A plate carrier slides in and out of its saddle on two parallel rods; this is the right one. It travels 13 mm, many times a day, and gets splashed with buffer and dilute bleach.

Everything is measured back from the inner face of the carrier's front lug, where the rod butts. An M3 thumb screw comes through that lug and reaches 4 mm into the rod. The carrier's rear lug has an 8 mm hole from 84 to 88 mm. The saddle has two dry composite bushes of 8 mm bore, at 130.5 to 140.5 and 154.5 to 164.5 mm with the carrier fully forward. From there the rod moves back through them.

The worst load is a hand on the plate: 25 N on this rod, 88 mm in front of the first bush. Users pull the carrier out for washing and push it back in. Quantity: 500 a year.

Dry bushes need a hard, smooth shaft, and bleach rules out plain steel. I choose 420 stainless, turned, hardened and centreless ground. It stands a short splash, but bleach or buffer left to dry on it makes pits, and a pitted rod wears out the bushes' lining. So the user's manual must say: after a splash, and after each wash, rinse the rods with water and dry them. The rod is 7.96 mm in diameter, 0.04 mm under the bushes' bore.

With 25 N at 88 mm the moment is 2,200 N mm, which gives 44 MPa. The bushes hold the rod over 34 mm, from 130.5 to 164.5 mm, and it bends there too: under the hand it gives 0.20 mm. The 0.04 mm of play in the bushes lets it tilt about 0.12 mm more, so the sag is about 0.3 mm.

The rear bush ends at 164.5 mm with the carrier forward, so the rod is 166.55 mm long and always fills both bushes. A longer one would only stick out behind.

The rear end has a 0.6 mm chamfer to find the bushes when the carrier is pushed back in. The front end has 0.3 mm, which leaves more face to butt on the lug. An M3 thread 6 mm deep in that end takes the thumb screw with 2 mm to spare. There are no flats or grooves, so grinding runs straight through.

The part in CadQuery (millimetres):

```python
"""Right rod. It stands on its front end: z = 0 is the face that butts on the lug, and z runs back.

ROD_FRONT and ROD_REAR are the places of its ends in the whole machine; here only their difference counts.
"""

import cadquery as cq

PITCH = {2.5: 0.45, 3: 0.5, 4: 0.7}  # ISO coarse threads


ROD_X = 62
ROD_FRONT = 7.45
ROD_REAR = 174
RODS = ((-ROD_X, 6), (ROD_X, 8))  # place and diameter


def tapped(body, face, size, depth):
    """A blind thread, drilled three pitches deeper."""
    body = body.faces(face).workplane(origin=(0, 0, 0)).hole(size, depth)
    return body.faces(face).workplane(origin=(0, 0, 0)).hole(round(size - PITCH[size], 2), depth + 3 * PITCH[size])


d = RODS[1][1]

r, length = d / 2 - 0.02, ROD_REAR - ROD_FRONT
rod = (
    cq.Workplane("XY")
    .circle(r)
    .extrude(length)
    .faces("<Z").edges().chamfer(0.3)
    .faces(">Z").edges().chamfer(0.6)
)
rod = tapped(rod, "<Z", 3, 6)

result = rod
```
